The release coil of a servo motor's holding brake, 1140 turns of 0.224 mm enamelled wire for 24 V, is wound on this piece, which also insulates it from the steel on its inside and at both ends. The finished coil is glued into a ring-shaped pocket of 22.6 mm inner diameter, 34.0 outer and 19.0 depth, and its leads leave through a slot in the pocket's outer wall. The coil can reach 155 °C, and 6,000 are needed each year.

Every tenth of wall is lost to copper, so the walls are as thin as will still mould and stand winding: about 1 mm, in PPS-GF40. It softens above about 90 °C, but still has over a third of its stiffness at 155 °C. That is enough, since the coil is wound cold, and glue and steel hold it when it is hot.

The spool is 22.8 mm inside, 33.8 outside and 18.8 long. That leaves 0.1 mm all round in the pocket for glue. Between the flanges lie about 4.5 × 16.7 = 75 mm². The bare wire fills 1140 × 0.0394 = 45 of them, a 60% fill, so the layers must be wound neatly.

The mould's halves part through the axis to free the winding room. The flanges therefore taper by 1.5°, from 1.1 mm at the root to 1.0 at the rim, with rounded roots. The bore is formed by a core from each end and widens by 0.6° from the middle outward. The flanges need no lead notch, since the leads go straight out into the magnet's slot.

CAD program (FreeCAD, mm):

```python
"""Brake bobbin."""

from math import radians, tan
import FreeCAD as App
import Part
from FreeCAD import Vector

LONG_DRAFT = 0.6
COIL_ROOM_ID = 22.6
COIL_ROOM_OD = 34.0
BOBBIN_T, BOBBIN_L, BOBBIN_PLAY, BOBBIN_DRAFT = 1.0, 18.8, 0.1, 1.5
BOBBIN_ID, BOBBIN_OD = COIL_ROOM_ID + 2 * BOBBIN_PLAY, COIL_ROOM_OD - 2 * BOBBIN_PLAY


def lean(height, draft):
    """How far a drafted wall moves over a height."""
    return height * tan(radians(draft))


def half_section(points):
    """A closed outline of (r, z) points to revolve."""
    corners = [Vector(r, 0, z) for r, z in points]
    return Part.Face(Part.makePolygon(corners + corners[:1]))


# the bobbin's flanges taper toward their rims
barrel = BOBBIN_ID / 2 + BOBBIN_T
root = BOBBIN_T + lean(BOBBIN_OD / 2 - barrel, BOBBIN_DRAFT)

mouth = BOBBIN_ID / 2 + lean(BOBBIN_L / 2, LONG_DRAFT)
section = half_section([
    (mouth, 0),
    (BOBBIN_OD / 2, 0),
    (BOBBIN_OD / 2, BOBBIN_T),
    (barrel, root),
    (barrel, BOBBIN_L - root),
    (BOBBIN_OD / 2, BOBBIN_L - BOBBIN_T),
    (BOBBIN_OD / 2, BOBBIN_L),
    (mouth, BOBBIN_L),
    (BOBBIN_ID / 2, BOBBIN_L / 2),
])
bobbin = section.revolve(Vector(0, 0, 0), Vector(0, 0, 1), 360)

corners = [e for e in bobbin.Edges if isinstance(e.Curve, Part.Circle) and abs(e.Curve.Radius - barrel) < 1e-4]
bobbin = bobbin.makeFillet(BOBBIN_T / 2, corners)

result = bobbin
Part.show(result)
```
